In a small walking robot's hip, two servos must be held as one block so that their axes cross, and the block rolls 45° inside a fork. The crossing point is the datum (x rearward, z up): the pitch servo's axis lies along y, the roll servo's along x with its middle at x 32.3, and both are 32 mm between flange faces, with tails up to z 38.5, M2 threads 13.5 mm either side of the axis at z 14.5 and 30.5, and a raised middle 19 mm wide up to z 28. The fork's inner faces are at x −20.7 and 52.8 and its roof is at z 45.5; its front bush needs an M3 thread on the roll axis and a seat at x −20, and a servo lead must pass sideways at x 24, z 22.5. Each servo gives up to 1.67 N m; 100 a year.

The servo cases are stiff, so a thin cap that ties them together is enough: 1.5 mm 5052 sheet, laser-cut and folded down on four sides.

The two long sides take the pitch servo between them with 0.15 mm play a side and eight screws. The rear flange takes the roll servo with four. Those four carry its torque at 15.7 mm from their middle, 1.67 / (4 x 0.0157) = 27 N each. Their 1.6 mm heads still clear the fork by 1.4 mm.

The front flange narrows to a round tongue on the roll axis, with a clinch nut for the bush's screw, since 1.5 mm of sheet holds too few M3 threads.

Notches 19.6 mm wide go round the raised middles. An 11 x 7 mm window on each side passes the lead, so one shape fits both hips. The ends are bent first, and the sides stop at z −4 so that the last bend clears the punch.

CAD program (FreeCAD, mm):

```python
"""Hip cap. The pitch servo's lead goes in by the outer window, and down the roll servo's side recess."""

import math
import FreeCAD as App
import Part
from FreeCAD import Vector

X, Y, Z = Vector(1, 0, 0), Vector(0, 1, 0), Vector(0, 0, 1)
SHEET = 1.5
M2_CLEAR = 2.3
CLINCH_HOLE = 4.2
PLAY = 0.3
FIT = 0.15  # on each side, where a bracket or cover slides over what it is screwed to
SERVO_TAIL = 38.5
SERVO_HALF = 16.0
ROW, NEAR, FAR = 13.5, 14.5, 30.5  # M2 at 8 pitch in rows 27 apart
DECK_HALF = 9.5
DECK_END = 28.0
JAW = SERVO_HALF + FIT  # the inner faces of a bracket that takes the servo between them
SLOT_HALF, SLOT_END, SLOT_MOUTH = DECK_HALF + PLAY, DECK_END + 0.5, 11.0  # the notch of a bracket round the raised middle
LEG_HALF = 17.0  # a bracket's edge beside the screw rows
ROLL_SERVO_X = 2 * SERVO_HALF + PLAY  # behind the pitch axis
CAP_FRONT = 18.5  # inner face of the flange that carries the roll pivot
CAP_SKIRT = -4.0  # the cap's sides end here, so that the last bend clears the punch


def outline(*corners):
    """A polygon through corners (u, v), rounded where they are (u, v, radius)."""
    points, turns = [Vector(c[0], c[1], 0) for c in corners], []
    for k, (point, corner) in enumerate(zip(points, corners)):
        back = (points[k - 1] - point).normalize()
        on = (points[(k + 1) % len(points)] - point).normalize()
        radius, half = (corner[2] if len(corner) > 2 else 0), math.acos(back.dot(on)) / 2
        land = radius / math.tan(half)
        middle = point + (back + on).normalize() * (radius / math.sin(half) - radius)
        turns.append((point + back * land, middle, point + on * land))
    return face_through(turns)


def face_through(turns):
    """A face from its turns (start, middle, end), joined by straight lines."""
    edges = []
    for (start, middle, end), following in zip(turns, turns[1:] + turns[:1]):
        if (end - start).Length > 1e-6:
            edges.append(Part.Arc(start, middle, end).toShape())
        if (following[0] - end).Length > 1e-6:
            edges.append(Part.LineSegment(end, following[0]).toShape())
    return Part.Face(Part.Wire(edges))


def both_sides(*corners):
    """These corners and their mirror images across the v axis."""
    return [*corners, *((-c[0], *c[1:]) for c in reversed(corners))]


def bend(centre, first, second, length, thickness=SHEET):
    """A right-angle bend about a line through centre, from the plate that lies toward first to the one toward second."""
    base = Vector(0, 0, -length / 2)
    ring = Part.makeCylinder(2 * thickness, length, base, Z, 90).cut(Part.makeCylinder(thickness, length, base, Z))
    place = App.Placement(centre, App.Rotation(first, second, first.cross(second)))
    return ring.transformed(place.toMatrix())


def at_x(x):
    return App.Placement(Vector(x, 0, 0), App.Rotation(Y, Z, X))


def at_y(y):
    """The plane (x, z) at y; its normal is -y."""
    return App.Placement(Vector(0, y, 0), App.Rotation(X, 90))


def plate(face, place, thickness=SHEET, points=(), diameter=M2_CLEAR):
    """A face made solid along the normal of its plane, with round holes at these points."""
    solid = face.extrude(Vector(0, 0, thickness))
    for u, v in points:
        solid = solid.cut(Part.makeCylinder(diameter / 2, thickness, Vector(u, v, 0)))
    return solid.transformed(place.toMatrix())


def flange_holes(*along):
    """A bus servo's flange holes: across, and toward its tail."""
    return [(across, v) for v in along for across in (-ROW, ROW)]


def servo_cap():
    """Holds the pitch and the roll servo with their axes crossed at the origin."""
    t, root, tongue = SHEET, SERVO_TAIL, 9.0
    front, rear, half = t - CAP_FRONT, ROLL_SERVO_X + SERVO_HALF - t, JAW - t
    notch = [(SLOT_HALF, SLOT_MOUTH, 1), (SLOT_HALF, SLOT_END, 1.5), (-SLOT_HALF, SLOT_END, 1.5), (-SLOT_HALF, SLOT_MOUTH, 1)]

    side_face = outline((front, root), (rear, root), (rear, CAP_SKIRT, 6), (14, CAP_SKIRT, 3), (14, 6, 2), *notch, (front, SLOT_MOUTH, 2))
    sides = [
        plate(side_face, at_y(JAW + t), t, flange_holes(NEAR, FAR)),
        bend(Vector((front + rear) / 2, half, root), Y, Z, rear - front),
        plate(side_face, at_y(-JAW), t, flange_holes(NEAR, FAR)),
        bend(Vector((front + rear) / 2, -half, root), -Y, Z, rear - front),
    ]

    top = Part.makeBox(rear - front, 2 * half, t, Vector(front, -half, root + t))

    back_face = outline(*both_sides((half, root), (half, root - 2), (LEG_HALF, root - 4, 1), (LEG_HALF, SLOT_MOUTH, 2), *notch[:2]))
    back = plate(back_face, at_x(rear + t), t, flange_holes(NEAR, FAR))
    back_bend = bend(Vector(rear, 0, root), X, Z, 2 * half)

    # the tongue's edges run from the bend to touch the round end about the roll pivot
    lean = math.atan2(root, half - 2) - math.acos(tongue / math.hypot(half - 2, root))
    u, v = tongue * math.cos(lean), tongue * math.sin(lean)
    right, left = Vector(half - 2, root, 0), Vector(2 - half, root, 0)
    tongue_face = face_through([
        (Vector(-u, v, 0), Vector(0, -tongue, 0), Vector(u, v, 0)),
        (right, right, right),
        (left, left, left),
    ])
    pivot = plate(tongue_face, at_x(-CAP_FRONT - t), t, [(0, 0)], CLINCH_HOLE)
    pivot_bend = bend(Vector(front, 0, root), -X, Z, 2 * (half - 2))

    return top.multiFuse([*sides, back, back_bend, pivot, pivot_bend]).removeSplitter()


cap = servo_cap()
u, v = 24, (NEAR + FAR) / 2
window = outline((u - 5.5, v - 3.5, 2), (u + 5.5, v - 3.5, 2), (u + 5.5, v + 3.5, 2), (u - 5.5, v + 3.5, 2))
cap = cap.cut(plate(window, at_y(JAW + SHEET), 2 * (JAW + SHEET)))

result = cap
Part.show(result)
```
